Lid for a clear draw box: it covers the hand hole, takes entries while shut, slides rearward to open and locks. Datum: middle of the box's top rear edge; y positive rearward, z up.

- Hand hole: 121 mm at the surface, centred at y = -150. Lap it by 3 mm.
- Groove: 130 mm wide, 3.8 to 4.2 mm high, closed at y = -218 with 1.5 mm corner radii, open at the rear. Its roof leaves 120 mm open.
- Lock eye on the rear wall: 4 mm thick, 16 mm tall, centred at z = -20, 17 mm long. Its 6 mm cross hole is centred at y = 9. The padlock body is 25 mm wide.
- Entries: up to 90 x 4 mm.
- Loads: 100 N by hand when shut; 30 N on the rear end when drawn up to 188 mm, with 30 mm left in the groove.
- Must be seen through, pulled by fingers and removable. 200 a year.

One sheet can be cover, pull and hasp. I use 3 mm clear extruded acrylic, laser cut, then bent hot at the rear over a 3 mm radius. Even at 3.15 mm it clears a 3.8 mm groove.

The plate is 129 mm wide, 0.5 mm clear each side, and 218 mm long to the bend. It laps the hole by at least 3.5 mm. Front corners of 3 mm radius clear the groove's.

The 100 x 5 mm slot lies over the hole's centre and runs along the slide. Laid across, it would leave 29 mm of lid, and 30 N would give 107 MPa there as it passed the box's edge. Laid along, it leaves 124 mm, which at 188 mm drawn sees 30 × 193 / (124 × 3² / 6) = 31 MPa on average. Shut, the half beside the slot sees 100 × 120 / 4 / (62 × 3² / 6) = 32 MPa.

The flap hangs 3 mm behind the wall, 40 mm deep, with tapered sides. Its 20 mm window passes the eye but not the padlock, and its outer face, at y = 6, just clears the shackle hole.

The model, in FreeCAD:

```python
"""Lid. The origin is on the underside, where the bend starts."""

from math import radians, tan
import FreeCAD as App
import Part
from FreeCAD import Vector

SIDE = 300
GUIDE_W = 150
GUIDE_L = 228
SPACER_LEG = 10  # the groove's walls, at the sides and the front
LID_T = 3  # 1 less than the groove's height, so that 0.65 of play is left at worst
LID_PLAY = 0.5  # on each side
LID_W = GUIDE_W - 2 * (SPACER_LEG + LID_PLAY)
LID_L = GUIDE_L - SPACER_LEG  # from the front edge to the bend
LID_R = 3
BEND_R = 3  # inside the hot bend
SLOT_L = 100
SLOT_W = 5
FLAP_SIDE = 20  # straight part, below the lid's underside
FLAP_DROP = 40  # where the taper ends
FLAP_ANGLE = 30
FLAP_TAPER = (FLAP_DROP - FLAP_SIDE) / tan(radians(FLAP_ANGLE))
WINDOW_D = 20  # clears the eye with the lid anywhere in its play, and stops a 25 mm padlock
EYE_DROP = 20  # below the top

# plate with the ticket slot, which lies over the middle of the hand hole
plate = Part.makeBox(LID_W, LID_L, LID_T, Vector(-LID_W / 2, -LID_L, 0))
corners = [
    e for e in plate.Edges
    if e.BoundBox.ZLength > LID_T / 2 and e.CenterOfMass.y < -LID_L / 2
]
plate = plate.makeFillet(LID_R, corners)

r = SLOT_W / 2
front = -SIDE / 2 - SLOT_L / 2
back = -SIDE / 2 + SLOT_L / 2
slot = Part.Wire([
    Part.LineSegment(Vector(r, front + r, 0), Vector(r, back - r, 0)).toShape(),
    Part.Arc(Vector(r, back - r, 0), Vector(0, back, 0), Vector(-r, back - r, 0)).toShape(),
    Part.LineSegment(Vector(-r, back - r, 0), Vector(-r, front + r, 0)).toShape(),
    Part.Arc(Vector(-r, front + r, 0), Vector(0, front, 0), Vector(r, front + r, 0)).toShape(),
])
plate = plate.cut(Part.Face(slot).extrude(Vector(0, 0, LID_T)))

# bend
section = Part.makePolygon([
    Vector(-LID_W / 2, 0, 0),
    Vector(-LID_W / 2, 0, LID_T),
    Vector(LID_W / 2, 0, LID_T),
    Vector(LID_W / 2, 0, 0),
    Vector(-LID_W / 2, 0, 0),
])
bend = Part.Face(section).revolve(Vector(0, 0, -BEND_R), Vector(-1, 0, 0), 90)

# flap with the window for the lock eye
half = [(LID_W / 2, -BEND_R), (LID_W / 2, -FLAP_SIDE), (LID_W / 2 - FLAP_TAPER, -FLAP_DROP)]
outline = [Vector(x, BEND_R, z) for x, z in [(-x, z) for x, z in half] + half[::-1]]
flap = Part.Face(Part.makePolygon(outline + outline[:1])).extrude(Vector(0, LID_T, 0))
corners = [
    e for e in flap.Edges
    if e.BoundBox.YLength > LID_T / 2 and e.CenterOfMass.z < -FLAP_SIDE / 2
]
flap = flap.makeFillet(LID_R, corners)
flap = flap.cut(
    Part.makeCylinder(WINDOW_D / 2, LID_T, Vector(0, BEND_R, -EYE_DROP), Vector(0, 1, 0))
)

result = plate.multiFuse([bend, flap]).removeSplitter()
Part.show(result)
```
